- Holds the obstacle scanner in the nose of a driverless truck.
- Datum: the front face of a steel shelf, 20 mm high, at the middle of its height. It has M6 threads 20 to either side of the centre.
- The scanner stands upright on a seat 105 below the datum, its axis 31 ahead of the face. Its base is 50 x 50, with M4 threads 18 to either side of the axis.
- It looks out through a window in the body, 78 wide, whose lower edge is 114 below the datum.
- The bumper, when pressed in, comes to 56 ahead of the face.
- Load: a push of 200 N from in front, anywhere on scanner or bracket.
- Indoor dust, knocks. One a truck, 200 a year.

The scanner has to hang below the shelf and ahead of it, so an L with a long upright leg does the job with one bend. It is laser cut from 3 mm sheet and folded.

The worst push lands on the seat itself, about 96.5 below the shelf's lower edge, where the leg starts to bend. That gives 200 x 96.5 = 19,300 N mm on a section of 68 x 3, which has 102 mm³. That is 189 MPa. S235 would leave little in hand, S355 nearly twice the load.

At 68 wide the bracket passes the window with 5 mm on each side. The tongue ends 54 ahead of the shelf, behind the pressed bumper. Its front corners stick out of the body, so they are rounded to 14. Powder coating finishes it.

CAD program (CadQuery, mm):

```python
"""Scanner bracket. x runs across, y to the rear, z up; the brief's datum lies at (0, 38, 320)."""

import cadquery as cq

CLEAR = {3: 3.4, 4: 4.5, 5: 5.5, 6: 6.6, 8: 9, 10: 11, 12: 13.5}  # clearance holes, ISO 273


def pair(half, middle=0):
    return middle + half, middle - half


SHELF_T = 20
SHELF_Z = 310
SHELF_FRONT = 38
SHELF_TOP = SHELF_Z + SHELF_T
NOSE_WINDOW = (249, 78, 86)
SCANNER_Z, SCANNER_Y, SCANNER_W, SCANNER_SCREWS, NOSE_SCREWS = 215, 7, 50, pair(18), pair(20)
BRACKET_T = 3

half = NOSE_WINDOW[1] / 2 - 5
top = SHELF_TOP + 2
bottom = SCANNER_Z - BRACKET_T
front = SCANNER_Y + 2 - SCANNER_W / 2
bend = 2 * BRACKET_T  # outer radius; the inner one is BRACKET_T

part = (
    cq.Workplane("YZ")
    .moveTo(SHELF_FRONT, top)
    .lineTo(SHELF_FRONT, bottom + bend)
    .tangentArcPoint((SHELF_FRONT - bend, bottom), relative=False)
    .lineTo(front, bottom)
    .lineTo(front, SCANNER_Z)
    .lineTo(SHELF_FRONT - bend, SCANNER_Z)
    .tangentArcPoint((SHELF_FRONT - BRACKET_T, bottom + bend), relative=False)
    .lineTo(SHELF_FRONT - BRACKET_T, top)
    .close()
    .extrude(half, both=True)
    .faces("<Y")
    .edges("|Z")
    .fillet(14)
)

scanner_holes = (
    cq.Workplane("XY", origin=(0, SCANNER_Y, SCANNER_Z))
    .pushPoints([(x, 0) for x in SCANNER_SCREWS])
    .circle(CLEAR[4] / 2)
    .extrude(-BRACKET_T)
)
nose_holes = (
    cq.Workplane("XZ", origin=(0, SHELF_FRONT, SHELF_Z + SHELF_T / 2))
    .pushPoints([(x, 0) for x in NOSE_SCREWS])
    .circle(CLEAR[6] / 2)
    .extrude(BRACKET_T)
)

result = part.cut(scanner_holes).cut(nose_holes)
```
